A mechanical thumb's middle link is a pair of these plates, tied by two cross pieces. Put the datum on its rear hinge, x towards the next one. A 6.9 mm bearing hub is cemented in at x = 0. The next hinge's 3.9 mm pin is at x = 53, and a 3.9 mm stop peg at x = 45.5. The cross pieces are 3 mm thick, at x = 18 and 40, with tabs 6 mm high centred 1 mm above the line of the pins. The link before it carries a 3 mm stop plate, centred 13.5 mm behind the hinge and reaching from 10 mm below its own line of pins to 1 mm above. The link must rest on that plate when bent by 39° and again at 99°. A 10 N knock on the thumb's tip puts 0.9 N m on the pair. The plates must be clear, and 40 are used a year.

Both stops can be cut into the outline, so no extra stop is needed at the rear hinge. The plate is laser-cut from 2 mm cast acrylic, with hub, pin and peg holes reamed in a jig to hold their spacing.

At 39° a tail on the heel lands on top of the stop plate. The knock gives 900 / 13.5 = 67 N there, on 12 mm² for the pair: under 6 MPa. The tail is 7 mm deep with an R3 crook, and bends at about 67 × 5.6 / 33 = 11 MPa, which leaves room for the harder blow when the thumb springs open. At 99° a 4 mm wide chin meets the stop plate's front face.

The heel has an 8 mm radius round the 7 mm hub hole. The front end reaches 9 mm past the next pin and is rounded by R7 and R8. The cross pieces' slots have 0.2 mm of play for cement.

The model, in build123d:

```python
"""Thumb second plate."""

import math
from collections import namedtuple
from build123d import *

THIN = 2  # cast acrylic for link plates, palm and cuff
SHEET = 3  # cast acrylic for the frame and the cord guides
SLOT_PLAY = 0.2  # of a slot over its tab, and of a drilled hole over a stock rod
LEAD_IN = 0.3  # chamfer on pins, rods and holes
Hinge = namedtuple("Hinge", "pin back palm nose gap hub drum sheave behind ahead")
KNUCKLE = Hinge(5, 12, 10, 15, 0.8, 8, 10, 9, 12.5, 18)
MIDDLE = Hinge(4, 11, 9, 12, 0.6, 7, 7.5, 5.5, 13.5, 18)
TIP = Hinge(4, 9.5, 6.5, 9, 0.6, 7, 9, 3.5, 13, 9)  # here the elastic lies on the tip plates' heels, and the cord on the hub
HINGES = (KNUCKLE, MIDDLE, TIP)
THUMB_SWING = (35, 60, 60)  # half shut, it pinches against the curled index finger
HEEL_R, CHIN_W = 8, 4
TAIL_H, TAIL_R = 7, 3  # the tail is deep and its crook well rounded, as it takes the blow when a finger springs open
STOP_PEG, STOP_ARM, STOP_ANGLE = 4, 7.5, 180  # at the tip joint, a peg runs in a notch of the heel
TIP_W = SHEET + 2 * THIN
SECOND_W = TIP_W + 2 * (TIP.gap + THIN)
FIRST_W = SECOND_W + 2 * (MIDDLE.gap + THIN)
ROOT_W = FIRST_W + 2 * (KNUCKLE.gap + THIN)
Guide = namedtuple("Guide", "width top bottom eye tab hook head", defaults=(0, 0))
GUIDE_TAB, SHOULDER, EYE_Y = 6, 1, -7.5
LOW_TAB = SHOULDER - GUIDE_TAB / 2
ROOT_GUIDE = Guide(ROOT_W, KNUCKLE.back, -KNUCKLE.palm, EYE_Y, LOW_TAB)
KNUCKLE_STOP = ROOT_GUIDE._replace(top=SHOULDER)
ROOT_HOOK = KNUCKLE_STOP._replace(hook=8.5, head=10)
FIRST_GUIDE = ROOT_GUIDE._replace(width=FIRST_W, top=9)
FIRST_HOOK = FIRST_GUIDE._replace(top=SHOULDER, hook=7.5, head=7)
SECOND_GUIDE = Guide(SECOND_W, 4.5, -8, -5.5, 1, 6, 5.6)
TIP_GUIDE = Guide(TIP_W, 5.5, -7, LOW_TAB, LOW_TAB, 7, 5.6)
HOOKS = ((ROOT_HOOK, FIRST_HOOK), (FIRST_HOOK, SECOND_GUIDE), (SECOND_GUIDE, TIP_GUIDE))
FINGER_NOSE = (0.7, 0.2)  # radii on the palm side and on the back, as parts of the plate's depth
THUMB_LINKS = (60, 53, 37)
THUMB_OPEN = (42, 39, 30)  # bend of each hinge on its open stop
THUMB_BACKS = (14, 14, 10.5)  # outer plates above each pin
THUMB_NOSE = (0.4, 0.5)


def sin(angle):
    return math.sin(math.radians(angle))


def cos(angle):
    return math.cos(math.radians(angle))


def polar(radius, angle):
    return radius * cos(angle), radius * sin(angle)


def turned(point, angle):
    return point[0] * cos(angle) - point[1] * sin(angle), point[0] * sin(angle) + point[1] * cos(angle)


def tangent(point, radius, sense):
    """The angle at which a line from this point touches a circle about the origin: anticlockwise of the point for sense 1."""
    return math.degrees(math.atan2(point[1], point[0]) + sense * math.acos(radius / math.hypot(*point))) % 360


def corners(sketch, *points):
    """The sketch's vertices at these points."""
    return [sketch.vertices().sort_by_distance((*point, 0))[0] for point in points]


def hole_rims(plate):
    """The edges of a flat plate's round holes, on both faces."""
    return [wire.edge() for face in plate.faces().filter_by(Plane.XY) for wire in face.inner_wires() if len(wire.edges()) == 1]


def link_guides(level, length, thumb=False):
    """The guides in the link that turns on this hinge, each with its place along it."""
    first = ((HOOKS[level][1], HINGES[level].ahead),)
    if HINGES[level] is TIP:
        return first
    return *first, *([] if level or thumb else [(FIRST_GUIDE, length / 2)]), (HOOKS[level + 1][0], length - HINGES[level + 1].behind)


def guide_slots(guides):
    with BuildSketch() as slots:
        with Locations([(x, guide.tab) for guide, x in guides]):
            Rectangle(SHEET + SLOT_PLAY, GUIDE_TAB + SLOT_PLAY)
    return slots.sketch


def heeled_outline(level, opened, swing, points):
    """A plate whose heel stops on the guide behind it: by its tail when bent by opened, and by its chin after swing more. Points run from the palm side round to the back."""
    hinge, foot = HINGES[level], HOOKS[level][0].bottom
    face, end = SHEET / 2 - hinge.behind, -SHEET / 2 - hinge.behind
    crook, tail, tail_top = (turned(at, opened) for at in ((-math.sqrt(HEEL_R**2 - SHOULDER**2), SHOULDER), (end, SHOULDER), (end, SHOULDER + TAIL_H)))
    chin = [turned((face, y), opened + swing) for y in (foot + CHIN_W, foot)]
    under, over = tangent(chin[0], HEEL_R, -1), tangent(tail_top, hinge.back, -1)
    with BuildSketch() as outline:
        with BuildLine():
            Polyline(polar(HEEL_R, under), *chin, *points, (0, hinge.back))
            RadiusArc((0, hinge.back), polar(hinge.back, over), -hinge.back)
            Polyline(polar(hinge.back, over), tail_top, tail, crook)
            RadiusArc(crook, polar(HEEL_R, under), -HEEL_R)
        make_face()
        fillet(corners(outline, crook, tail_top), TAIL_R)
        Circle(hinge.hub / 2, mode=Mode.SUBTRACT)
    return outline.sketch


level = 1
length = THUMB_LINKS[1]
swing = THUMB_SWING[1]
thumb = True

ahead = HINGES[level + 1]
opened, back, nose = (THUMB_OPEN[level], THUMB_BACKS[level + 1], THUMB_NOSE) if thumb else (0, ahead.back, FINGER_NOSE)
ends = (length + ahead.nose, -ahead.palm), (length + ahead.nose, back)
with BuildPart() as plate:
    with BuildSketch() as outline:
        add(heeled_outline(level, opened, swing, ends))
        for corner, part in zip(ends, nose):
            fillet(corners(outline, corner), round(part * (back + ahead.palm)))
        with Locations((length, 0)):
            Circle(ahead.pin / 2, mode=Mode.SUBTRACT)
            if ahead is TIP:
                with Locations(polar(STOP_ARM, STOP_ANGLE)):
                    Circle(STOP_PEG / 2, mode=Mode.SUBTRACT)
        add(guide_slots(link_guides(level, length, thumb)), mode=Mode.SUBTRACT)
    extrude(amount=THIN / 2, both=True)
    chamfer(hole_rims(plate), LEAD_IN)

result = plate.part
```
